- Joins a beacon detector's head to the servo that pans it 90° each way.
- Datum: top face of the servo's disc horn, on the turning axis.
- Below: the horn is 34 mm across, with a 7 mm boss that rises 2 mm and two M2 threads 10.5 mm each side of the axis, 5 mm deep. The screws are driven from above, before the head goes on.
- Above: the head's underside sits at 34 mm, about 20 mm wide, with a blind 10.2 mm bore, 17 mm deep. The head is glued on.
- The head weighs about 0.1 kg with its receivers, and the servo gives 0.3 N m at most.
- Open air, dry dust.
- One is needed a year.

Everything here is round about one axis, so the stem is turned from 6061 bar, and only two screw holes are drilled afterwards.

A 26 x 3 mm flange lies on the horn, with a 7 mm recess over its boss, which also centres the stem. Above it the shank is 11 mm thick. That leaves about 3 mm between the shank and the M2 cap heads, enough for a key to go straight down.

Near the top the shank widens to 15 mm, to give the head a square shoulder at 34 mm. A 10 mm spigot, 16 mm long, goes into the head's bore with 0.1 mm a side for glue. The servo's full 0.3 N m puts only about 0.1 MPa on that bond.

The part in FreeCAD (millimetres):

```python
"""Detector stem. z runs up the turning axis, and the top face of the servo's horn lies at z = 228."""

import math
import FreeCAD as App
import Part
from FreeCAD import Vector

UP = Vector(0, 0, 1)
CLEAR = {2: 2.4, 2.5: 2.9, 3: 3.4, 4: 4.5}  # ISO 273, medium
HORN_T = 5
HORN_Z = 223
HORN_SCREWS = 21
STEM_D = 11
STEM_FLANGE_D = 26
STEM_TOP = 278
HEAD_Z = 262


def polar(r, angle):
    return r * math.cos(math.radians(angle)), r * math.sin(math.radians(angle))


def bolt_circle(d, count, start=90):
    return [polar(d / 2, start + k * 360 / count) for k in range(count)]


def half_section(*corners):
    """The half section of a round piece from (diameter, z) corners, ready to revolve about z."""
    points = [Vector(d / 2, 0, z) for d, z in corners]
    return Part.Face(Part.makePolygon(points + points[:1]))


foot = HORN_Z + HORN_T
stem = half_section(
    (7, foot), (STEM_FLANGE_D, foot),
    (STEM_FLANGE_D, foot + 3 - 0.5), (STEM_FLANGE_D - 2 * 0.5, foot + 3),
    (STEM_D, foot + 3), (STEM_D, HEAD_Z - 16),
    (STEM_D + 4, HEAD_Z - 10), (STEM_D + 4, HEAD_Z),
    (STEM_D - 1, HEAD_Z),
    (STEM_D - 1, STEM_TOP - 0.5), (STEM_D - 1 - 2 * 0.5, STEM_TOP),
    (0, STEM_TOP), (0, foot + 3), (7, foot + 3),
).revolve(Vector(0, 0, 0), UP, 360)

holes = [Part.makeCylinder(CLEAR[2] / 2, 3, Vector(x, y, foot), UP) for x, y in bolt_circle(HORN_SCREWS, 2)]

result = stem.cut(holes)
Part.show(result)
```
